The case stands between a robot's elbow and its turning forearm, and houses two belt drives. Weight here loads the elbow. Datum: the forearm axis, x and z across it, y ahead from the case's rear face.

- Rear, against a 12 mm plate on the elbow's frame. M10 threads in that frame: (66, ±116), (73, ±72), (−20, −122), (−115, −122). M10 through holes from behind: (−82, 120), (8, 120). Dowels of 8: (74, 0), (−66, −122).
- Front, y = 165: reducer with spigot 142, flange 176, twelve M8 on a 160 circle.
- A 70 x 90 x 10 bearing for its input, y 44 to 54.
- Pulleys 61 across at (−102, 53) and 54 across, 59 over its belt, at (−102, −53), both with screw heads to y = 48; 92 across on the axis, to y = 37.
- Two M16 x 1.5 outlets facing ahead.
- The lower arm passes at x = 97, and the harness cleat that is screwed to it at x = 94.
- From the reducer: 1,500 N m of tilt, 1.6 kN of weight, torque to 1,840 N m.
- 1,200 a year.

The drives need a wide rear and the reducer a round front, so the case tapers from about 267 x 284 to 211 x 206. That is a shape for a casting, and A356 keeps it light. It is cast upright on one core with walls of 8, and machined from both ends; only the 4 mm hole for the zero gauge is made from the side.

The input bearing must sit close ahead of the pulleys to take the belts' pull. A bell grows back from the front for it: its rear face is at y = 42, 5 clear of the pulley's rim, and its cone has a wall of 9 in front, which grows to 12 at the seat. Seat and reducer bore are machined from the same side, so they stay in line.

The rear flange is 25 thick under the bolts, and open grooves in the flanks lead a key to them. At the rear face the tilt is 1,500 + 1,600 × 0.165 = 1,760 N m. With 240 between upper and lower bolts that pulls with 7.3 kN, shared by three M10. One dowel sits in a hole and one in a slot, so their spacing may scatter.

CAD program (FreeCAD, mm):

```python
"""Gear case."""

import math

import FreeCAD as App
import Part
from FreeCAD import Vector

STOCK = 3  # on the machined faces of castings
DRAFT = 1.5
PRINT = 30  # length of a core print
LEAD = 0.8  # lead-in of seats
REAM_SPARE = 0.5  # a blind hole is drilled so much deeper than it is reamed
SLOT_SPARE = 2  # a dowel's slot is so much longer than it is wide
PITCH = {8: 1.25, 10: 1.5}
CLEARANCE = {10: 11}
FLAT_WASHERS = {10: (10.5, 20, 2)}  # ISO 7089, 300 HV: bore, outside, thickness
ZERO_PIN = 4  # each joint has a hole on either side of it, which a two-pin gauge enters only at the joint's zero
BEARINGS = {"6814": (70, 90, 10, 76.4)}  # ISO 15: bore, outside, width, shoulder of the inner ring
WAYS = {"+X": Vector(1, 0, 0), "+Y": Vector(0, 1, 0), "-Y": Vector(0, -1, 0)}


def at(axis, x=0, y=0, z=0):
    """A place whose z points along that axis."""
    way = WAYS[axis]
    across = Vector(0, 0, 1) if axis[1] == "Y" else Vector(0, 1, 0)
    return App.Placement(Vector(x, y, z), App.Rotation(across, way.cross(across), way, "ZXY"))


def across_y(y):
    return App.Placement(Vector(0, y, 0), App.Rotation(Vector(1, 0, 0), 90))  # sketches in (x, z)


def evenly(count):
    return [(k + 0.5) * 360 / count for k in range(count)]


def ring(place, circle, angles):
    return [place * App.Placement(Vector(), App.Rotation(Vector(0, 0, 1), a))
            * App.Placement(Vector(circle / 2, 0, 0), App.Rotation()) for a in angles]


def box_outline(x0, x1, y0, y1, r=0):
    return [(x0, y0, r), (x1, y0, r), (x1, y1, r), (x0, y1, r)]


def corner_points(points):
    """For each corner of an outline: where it begins, the middle of its arc (or None), and where it ends."""
    out = []
    for before, point, after in zip(points[-1:] + points[:-1], points, points[1:] + points[:1]):
        p = Vector(point[0], point[1], 0)
        size = point[2] if len(point) > 2 else 0
        if not size:
            out.append((p, None, p))
            continue
        u = (Vector(before[0], before[1], 0) - p).normalize()
        v = (Vector(after[0], after[1], 0) - p).normalize()
        half = u.getAngle(v) / 2
        back = size / math.tan(half)
        out.append((p + u * back, p + (u + v).normalize() * (size / math.sin(half) - size), p + v * back))
    return out


def outline(points, place):
    """A wire from corners (u, v) or (u, v, radius)."""
    corners = [[p and place.multVec(p) if p is not None else None for p in corner] for corner in corner_points(points)]
    edges = []
    for (start, middle, end), (following, _, _) in zip(corners, corners[1:] + corners[:1]):
        if middle is not None:
            edges.append(Part.Arc(start, middle, end).toShape())
        if (following - end).Length > 1e-6:
            edges.append(Part.LineSegment(end, following).toShape())
    return Part.Wire(edges)


def inset(points, wall, least=3):
    """The same box outline one wall further in."""
    inward = [(1, 1), (-1, 1), (-1, -1), (1, -1)]
    return [(x + i * wall, y + j * wall, max(r - wall, least)) for (x, y, r), (i, j) in zip(points, inward)]


def turn(section, place):
    """Revolves a half section (radius, height) about the z of that place."""
    face = Part.Face(outline(section, place * across_y(0)))
    return face.revolve(place.Base, place.Rotation.multVec(Vector(0, 0, 1)), 360)


def drafted(points, y, height, edge=0, draft=DRAFT):
    """A prism that narrows from its parting plane toward -y, with its far edge rounded."""
    far = y - height
    narrow = inset(points, abs(height) * math.tan(math.radians(draft)), 0)
    prism = Part.makeLoft([outline(points, across_y(y)), outline(narrow, across_y(far))], True, True)
    if edge:
        prism = prism.makeFillet(edge, [e for e in prism.Edges if abs(e.CenterOfMass.y - far) < 1e-4])
    return prism


def drilled(places, d, depth, over=STOCK):
    return [turn([(0, -depth), (d / 2, -depth), (d / 2, over), (0, over)], place) for place in places]


def blind(places, d, depth, core, spare, over=0):
    """Blind holes end in the drill's point."""
    r, end = d / 2, -depth - spare
    section = [(0, over), (r, over), (r, -depth), (core, -depth), (core, end), (0, end - 0.18 * d)]
    return [turn(section, place) for place in places]


def tapped(places, size, depth):
    return blind(places, size, depth, size / 2 - PITCH[size] / 2, 2 * PITCH[size])


def reamed(places, d, depth, over=0):
    return blind(places, d, depth, d / 2 - 0.1, REAM_SPARE, over)


def slotted(point, toward, d, depth):
    """A dowel's slot, which points at what sets the place, and so sets only the angle."""
    (x, z), half = point, (d + SLOT_SPARE) / 2
    angle = math.degrees(math.atan2(toward[1] - z, toward[0] - x))
    place = App.Placement(Vector(x, 0, z), App.Rotation(Vector(1, 0, 0), 90) * App.Rotation(Vector(0, 0, 1), angle))
    return Part.Face(outline(box_outline(-half, half, -d / 2, d / 2, d / 2), place)).extrude(Vector(0, depth, 0))


def bored(place, d, depth):
    r = d / 2
    return turn([(0, 0), (r + LEAD, 0), (r, -LEAD), (r, -depth), (0, -depth)], place)


# hollow cycloidal reducer 176, 735 N m, 75:1
ROLL_FLANGE = 176
ROLL_BODY = 142
ROLL_CIRCLE = 160
ROLL_SCREWS, ROLL_SCREW = 12, 8
BULKHEAD = 16
HOUSING_X = 92
HOOD_X = -175
CASE_L = 165
CASE_WALL = 8
CASE_FLANGE = 25
CASE_ROWS = [  # distance, left, right, bottom, top, radii from bottom left round by the right
    (-STOCK, HOOD_X, HOUSING_X, -142, 142, (28, 18, 18, 28)), (50, -168, 91, -134, 137, (34, 36, 36, 46)),
    (110, -146, 90, -117, 118, (42, 66, 66, 78)), (CASE_L + STOCK, -122, 89, -103, 103, (46, 84, 84, 98))]
CASE_FRONT_SCREWS = [(66, 116), (73, 72), (73, -72), (66, -116), (-20, -122), (-115, -122)]
CASE_REAR_SCREWS = [(-82, 120), (8, 120)]
CASE_DOWELS, CASE_DOWEL = [(74, 0), (-66, -122)], 8
USER_SOCKET, AIR_OUTLET = (-104, -30), (-98, -60)  # in the front wall, facing the wrist
BELL_Y, BELL_WALL = (42, 56, 110), 9  # a bell carries the roll input's bearing: its rear face, the inside of that wall, and the end of its cone


def ahead_of(y):
    return Part.makeBox(600, 200, 800, Vector(-300, y, -300))


def case_section(left, right, bottom, top, radii):
    return [(*corner, r) for corner, r in zip(((left, bottom), (right, bottom), (right, top), (left, top)), radii)]


def case_scallops(wall):
    """Open grooves that lead a key to the flange's screws."""
    r = 12 + wall
    areas = [box_outline(66 - r, 130, 72 - r, 170, r + 12), box_outline(66 - r, 130, -170, r - 72, r + 12)]
    areas += [box_outline(x - r, x + r, -170, z + r, r - 1) for x, z in CASE_FRONT_SCREWS[4:]]
    return [drafted(inset(area, -2.5), CASE_L + 10, CASE_L + 10 - (-10 if wall else CASE_FLANGE + 2), draft=1) for area in areas]


def gear_case_body():
    body = Part.makeLoft([outline(case_section(*row), across_y(y)) for y, *row in CASE_ROWS], True, False, False, 8)
    for scallop in case_scallops(0):
        body = body.cut(scallop)
    flange = turn([(0, CASE_L - 22), (ROLL_FLANGE / 2 + 0.5, CASE_L - 22), (ROLL_FLANGE / 2, CASE_L + STOCK), (0, CASE_L + STOCK)], at("+Y"))
    return body.fuse(flange).removeSplitter()


def gear_case_core():
    bore = ROLL_BODY / 2 - STOCK
    core = Part.makeLoft([outline(inset(case_section(*row), CASE_WALL), across_y(y)) for y, *row in CASE_ROWS], True, False, False, 8)
    core = core.cut(ahead_of(CASE_L - 20))
    for scallop in case_scallops(CASE_WALL):
        core = core.cut(scallop)
    for x, z in CASE_REAR_SCREWS + CASE_DOWELS:
        out_x, out_z = (30, 0) if x > 50 else (0, math.copysign(30, z))
        lug = box_outline(min(x, x + out_x) - 11, max(x, x + out_x) + 11, min(z, z + out_z) - 11, max(z, z + out_z) + 11, 10)
        core = core.cut(drafted(lug, -STOCK, -33, 4))
    rear, floor, cone = BELL_Y
    seat = BEARINGS["6814"][1] / 2
    bell = turn([(0, rear), (seat + 12, rear, 4), (bore + 5 + BELL_WALL, cone - 2, 10), (bore + 5 + BELL_WALL, cone + 18, 3),
                 (ROLL_FLANGE / 2, cone + 24, 3), (ROLL_FLANGE / 2, CASE_L), (0, CASE_L)], at("+Y"))
    core = core.cut(bell).removeSplitter()
    core = core.cut(drafted(box_outline(40, HOUSING_X + 10, -80, 80, 4), CASE_L, CASE_L - cone + 25, 4))  # it runs into the near wall
    inside = turn([(0, rear - 2), (seat - STOCK, rear - 2), (seat - STOCK, floor), (seat + 4, floor, 2), (bore + 5, cone, 10),
                   (bore + 5, CASE_L - 22), (bore, CASE_L - 20), (bore, CASE_L + STOCK), (bore - 1, CASE_L + PRINT), (0, CASE_L + PRINT)], at("+Y"))
    core = core.fuse(inside).removeSplitter()
    y, *row = CASE_ROWS[0]
    return core.fuse(drafted(inset(case_section(*row), CASE_WALL - 1), y, PRINT)).removeSplitter()


ROLL_SEAT = at("+Y", y=CASE_L)


def on_case(axis, y, points):
    return [at(axis, x, y, z) for x, z in points]


CASE_CUTS = [
    Part.makeBox(283, 2 * STOCK, 300, Vector(-183, -2 * STOCK, -150)),
    *drilled(on_case("-Y", 0, CASE_FRONT_SCREWS), CLEARANCE[10], CASE_FLANGE),
    *tapped(on_case("-Y", 0, CASE_REAR_SCREWS), 10, 21),
    # for a pair of dowels that are pressed into the other piece; their distance may then scatter
    *reamed(on_case("-Y", 0, CASE_DOWELS[:1]), CASE_DOWEL, 11),
    slotted(CASE_DOWELS[1], CASE_DOWELS[0], CASE_DOWEL, 11),
    Part.makeBox(225, 2 * STOCK, 220, Vector(-130, CASE_L, -110)),
    bored(ROLL_SEAT, ROLL_BODY, 23),
    bored(at("+Y", y=BELL_Y[1]), BEARINGS["6814"][1], BELL_Y[1] - BELL_Y[0] + 1),
    *tapped(ring(ROLL_SEAT, ROLL_CIRCLE, evenly(ROLL_SCREWS)), ROLL_SCREW, 21),
    *drilled(on_case("+Y", CASE_L, (USER_SOCKET, AIR_OUTLET)), BULKHEAD, 21, 0),
    *drilled(on_case("+Y", CASE_FLANGE, CASE_FRONT_SCREWS), FLAT_WASHERS[10][1] + 1, 0, 4),
    *reamed([at("+X", CASE_ROWS[-1][2], CASE_L - 10)], ZERO_PIN, 6, STOCK)]

case = gear_case_body().cut(gear_case_core()).removeSplitter()
for tool in CASE_CUTS:
    case = case.cut(tool)

result = case.removeSplitter()
Part.show(result)
```
